Technicians need to reach the plugs inside a robot arm's shoulder, so the outer corner of that link is left open. Design what closes it.

- The link is a bend between two Ø90 mm tubes at a right angle, with a rounded outer corner. The closed corner must continue that surface.
- The opening is flat and lies at 45° to both tubes, 7 mm outside the point where their axes cross. It measures about 113 × 85 mm.
- The full corner rises about 36 mm above the opening.
- Two M3 threads in the link's rim, 6.5 mm deep, lie 34 mm to each side of the opening's middle, along its 85 mm width.
- Plugs stand up to 16 mm out of the opening, with their leads above them.
- It carries no load from the arm, only knocks. Indoor use, white, opened for service.
- Quantity: 100 a year.

With no arm load to carry, a plastic shell is enough. I mould it in white ABS with a 2.4 mm wall; the tool repeats the link's double curvature on every part.

The outside is the link's own surface, cut off at the opening's plane, so the joint shows only as a line. The inside follows at wall thickness, which grows to 2.9 mm at the rounded corner, and leaves over 30 mm of height in the middle for plugs and leads.

At each M3 thread a lug, 9 mm wide at its foot, runs out to the side wall, so a knock passes into the shell and not into a free-standing post. The screw's head sits deep in a well on a 2.5 mm floor. The well starts at Ø6, just over the 5.5 mm head, and widens outward by 1° a side, so its core pin draws. Lugs and wells point square to the opening, and the tool opens in that one direction.

The part in build123d (millimetres):

```python
"""Shoulder cap."""

import math
from types import SimpleNamespace as Sizes
from build123d import *

CUT = Mode.SUBTRACT
HOME = Location()
EVEN = 1 / 3  # fullness of an even blend between two sections
CLEAR = {2.5: 2.7, 3: 3.4, 4: 4.5, 5: 5.5, 6: 6.6}
DRAFT = 1
COVER_WALL = 2.4
SHOULDER_ROWS = ((0, 0, -113.5, 90, 90, 0, 0, EVEN), (0, 0, -49, 90, 90, 0, 0, EVEN), (0, 46, 0, 90, 90, 90, 0, 0.92))
CAP_LUG, CAP_FLOOR = 9, 2.5
SHOULDER_CAP = Sizes(rows=SHOULDER_ROWS, seat=Rot(45, 0, 0) * Pos(0, 0, 7), span=68)


def polar(radius, angle):
    return radius * math.cos(math.radians(angle)), radius * math.sin(math.radians(angle))


def ring(circle, count, start=0.0):
    """Points evenly spaced on a bolt circle."""
    return [polar(circle / 2, start + 360 * k / count) for k in range(count)]


def disc(d, z0, z1, points=((0, 0),), at=HOME, mode=Mode.ADD):
    """A cylinder from z0 to z1 at each point of the frame at."""
    with Locations(*[at * Pos(x, y, (z0 + z1) / 2) for x, y in points]):
        Cylinder(d / 2, abs(z1 - z0), mode=mode)


def bore(d, z0, z1, points=((0, 0),), at=HOME):
    disc(d, z0, z1, points, at, CUT)


def block(dx, dy, z0, z1, points=((0, 0),), radius=0.0, at=HOME, mode=Mode.ADD):
    """A dx by dy pad from z0 to z1 at each point, with rounded corners."""
    with BuildSketch(Plane(at * Pos(0, 0, min(z0, z1)))) as plan:
        with Locations(*points):
            RectangleRounded(dx, dy, radius) if radius else Rectangle(dx, dy)
    extrude(plan.sketch, abs(z1 - z0), mode=mode)


def outline(points):
    """A sketch through corners (x, y), or (x, y, fillet radius)."""
    with BuildSketch() as plan:
        with BuildLine():
            Polyline(*[p[:2] for p in points], close=True)
        make_face()
        for x, y, radius in (p for p in points if len(p) > 2):
            fillet(plan.vertices().sort_by_distance((x, y, 0))[0], radius)
    return plan.sketch


def drafted(sketch, z0, z1, taper=DRAFT, at=HOME, mode=Mode.ADD):
    """Extrudes a sketch from z0 to z1; it narrows from z0 on, or widens with a negative taper."""
    extrude(at * Pos(0, 0, z0) * sketch, z1 - z0, taper=taper, mode=mode)


def cone(d, z0, z1, points, taper=DRAFT, at=HOME, mode=Mode.ADD):
    """A moulded boss or core pin at each point, of diameter d at z0."""
    for point in points:
        turned([(0, z0), (d, z0), (d - 2 * abs(z1 - z0) * math.tan(math.radians(taper)), z1), (0, z1)], at * Pos(point), mode)


def turned(profile, at=HOME, mode=Mode.ADD, arc=360):
    """Revolves corners (diameter, z), or (diameter, z, fillet radius), about the z axis of at."""
    section = outline([(p[0] / 2, *p[1:]) for p in profile])
    revolve(at * Rot(90, 0, 0) * section, Axis.Z.located(at), arc, mode=mode)


def limb(rows, wall=0.0, past=(0, 0)):
    """A smooth solid lofted through oval sections (x, y, z, width, depth, turn, lean, fullness), square to each of them.
    turn swings a section's heading from +z toward +y, lean toward +x; fullness shapes the stretch that ends there:
    1/3 is an even blend, 1 a tight elbow. With wall it is the room inside; past lengthens its two ends."""
    square = [(1, 0), (1, 1), (0, 1), (-1, 1), (-1, 0), (-1, -1), (0, -1), (1, -1), (1, 0)]
    sections = []
    for x, y, z, width, depth, turn, lean, fullness in rows:
        plane = Plane(Pos(x, y, z) * Rot(0, lean, 0) * Rot(-turn, 0, 0))
        sections.append(([plane.from_local_coords((u * (width / 2 - wall), v * (depth / 2 - wall))) for u, v in square], plane.z_dir, fullness))
    if past[0]:
        sections.insert(0, ([p - sections[0][1] * past[0] for p in sections[0][0]], sections[0][1], EVEN))
    if past[1]:
        sections.append(([p + sections[-1][1] * past[1] for p in sections[-1][0]], sections[-1][1], EVEN))
    weights, faces = (1, math.sqrt(0.5), 1), []
    for (first, out, _), (last, into, full) in zip(sections, sections[1:]):
        rails = [[a, a + out * (full * (b - a).dot(out)), b - into * (full * (b - a).dot(into)), b] for a, b in zip(first, last)]
        faces += [Face.make_bezier_surface(rails[k:k + 3], [[w] * 4 for w in weights]) for k in (0, 2, 4, 6)]
    for points, _, _ in (sections[0], sections[-1]):
        faces.append(Face(Wire([Edge.make_bezier(*points[k:k + 3], weights=list(weights)) for k in (0, 2, 4, 6)])))
    return Solid(Shell(faces)).fix()


def slot(d, length):
    """A sketch with round ends of diameter d at x = 0 and x = length."""
    with BuildSketch() as plan:
        with Locations((length / 2, 0)):
            SlotCenterToCenter(length, d)
    return plan.sketch


def cap_screws(cap):
    return ring(cap.span, 2)


def cap_lugs(cap, z0, z1, at, taper=0):
    """Taken from a room: a lug from each screw out to the wall."""
    for side in (0, 180):
        drafted(slot(CAP_LUG, 20), z0, z1, taper, at * Rot(0, 0, side) * Pos(cap.span / 2, 0, 0), CUT)


def cap_body(cap, wall=0.0):
    """The link's last bend, seen from the seat of its cap."""
    return cap.seat.inverse() * limb(cap.rows[-2:], wall, (wall, wall))


cap = SHOULDER_CAP

with BuildPart() as room:
    add(cap_body(cap, COVER_WALL))
    cap_lugs(cap, -1, 40, HOME, -DRAFT)
with BuildPart() as part:
    add(cap_body(cap))
    block(120, 150, 0, 70, mode=Mode.INTERSECT)
    add(room.part, mode=CUT)
    bore(CLEAR[3], 0, CAP_FLOOR, cap_screws(cap))
    cone(6, CAP_FLOOR, 40, cap_screws(cap), -DRAFT, mode=CUT)

result = part.part
```
